A laser scanner looks ahead from the flat front door of an orchard robot's control cabinet. It needs a mount that leaves its view open to the front and both sides and shields it from branches above. The scanner weighs 190 g. Its base is 76 mm square with two M3 threads underneath, midway between its front and back and 56 mm apart across the machine, and its cap ends 41 mm above the underside of the base. Its cable enters the door through a 12 mm hole, which is the datum and should lie behind the scanner. The door can be tapped for M4 wherever needed. A branch may press down on the front edge of the mount with 50 N. Ten are built a year.

A U lying on its side does both jobs: a shelf below, a roof above and nothing at the sides. It is 120 mm wide and 62 high. The 8 mm back has two M4 holes 96 mm apart and a 12 mm hole in line with the door's. The shelf is 5 mm thick and 88 long, and leaves 4 mm between scanner and back. The roof clears the cap by 11 mm and reaches 4 mm beyond the scanner.

A branch bends the roof at its root: 50 × 84 = 4.2 N m on 120 × 5² / 6 = 500 mm³, or 8.4 MPa before the sharp corner's notch effect. If it were printed standing on its back, that root would be a seam between layers. Printed on its side in PETG, the layers run round the corners and carry the load along their length.

CAD program (OpenSCAD, mm):

```openscad
// Scanner bracket. y points up and z ahead; the origin lies on the door's face, 20 mm below the middle of the cable hole.

$fn = 96;

CLEAR_3 = 3.4;
CLEAR_4 = 4.5;
SCANNER_OUT = 50;
SCANNER_SCREWS = [-28, 28];
BRACKET_SCREWS = [-48, 48];
BRACKET_UP = 30;
eps = 0.01;

module hole(d, length) {
    translate([0, 0, -eps])
        cylinder(d = d, h = length + 2 * eps);
}

module bracket() {
    difference() {
        rotate([90, 0, 90])
            linear_extrude(height = 120, center = true)
                polygon([[0, 0], [62, 0], [62, 92], [57, 92], [57, 8], [5, 8], [5, 88], [0, 88]]);

        for (x = BRACKET_SCREWS)
            translate([x, BRACKET_UP, 0])
                hole(CLEAR_4, 8);

        for (x = SCANNER_SCREWS)
            translate([x, 0, SCANNER_OUT])
                rotate([-90, 0, 0])
                    hole(CLEAR_3, 5);

        translate([0, 20, 0])
            hole(12, 8);
    }
}

bracket();
```
